Needed: 240 a year of the small piece between a hand lever's screw and a brake disc, in the swivel of a lifting arm. It passes on the clamping force and also keeps the disc from turning.

- It works in a hole through a 17 mm cheek. From the inner face the hole is plain, 8.5 mm in diameter, for 4 mm; the rest is an M10 thread with the same core.
- The disc lies 0.5 mm beyond the inner face. It is 3 mm thick, with a 6.02 mm hole on the same axis.
- Under the disc is a friction ring that turns and must not be touched.
- The lever's M10 stud presses from outside and needs at least 10 mm of thread.
- Clamping force about 6 kN; side force from the disc 2.9 kN.
- It must go in from outside, past the thread.

Two jobs give two diameters. The 8.4 mm body slides in the 8.5 mm core, so it passes the thread from outside. The 6 mm peg enters the disc. Its shoulder presses on the disc with 6 kN over about 27 mm², or 220 MPa, and the peg shears at 2.9 kN / 28 mm² = 100 MPa. Both suit 42CrMo4.

The peg is 2.5 mm long in a 3 mm disc, so it stays 0.5 mm off the friction ring. The body is 7 mm long. Its top then lies 6.5 mm inside the cheek, which leaves the stud 10.5 mm of thread; a body 1 mm longer would leave too little.

It is turned from bar in one clamping and parted off. A 0.5 mm chamfer leads the peg into its hole.

The model, in CadQuery:

```python
"""Brake pad: z = 0 is its shoulder on the disc, 0.5 mm beyond the cheek's inner face, and z points out to the lever."""

import cadquery as cq

LEAD = 0.5  # lead-in chamfer
PAD_D = 8.4
PAD_L = 7
PAD_EDGE = 0.3
PAD_PEG = (6, 2.5)

result = (
    cq.Workplane("XY")
    .circle(PAD_D / 2)
    .extrude(PAD_L)
    .faces(">Z")
    .chamfer(PAD_EDGE)
    .union(
        cq.Workplane("XY")
        .circle(PAD_PEG[0] / 2)
        .extrude(-PAD_PEG[1])
        .faces("<Z")
        .chamfer(LEAD)
    )
)
```
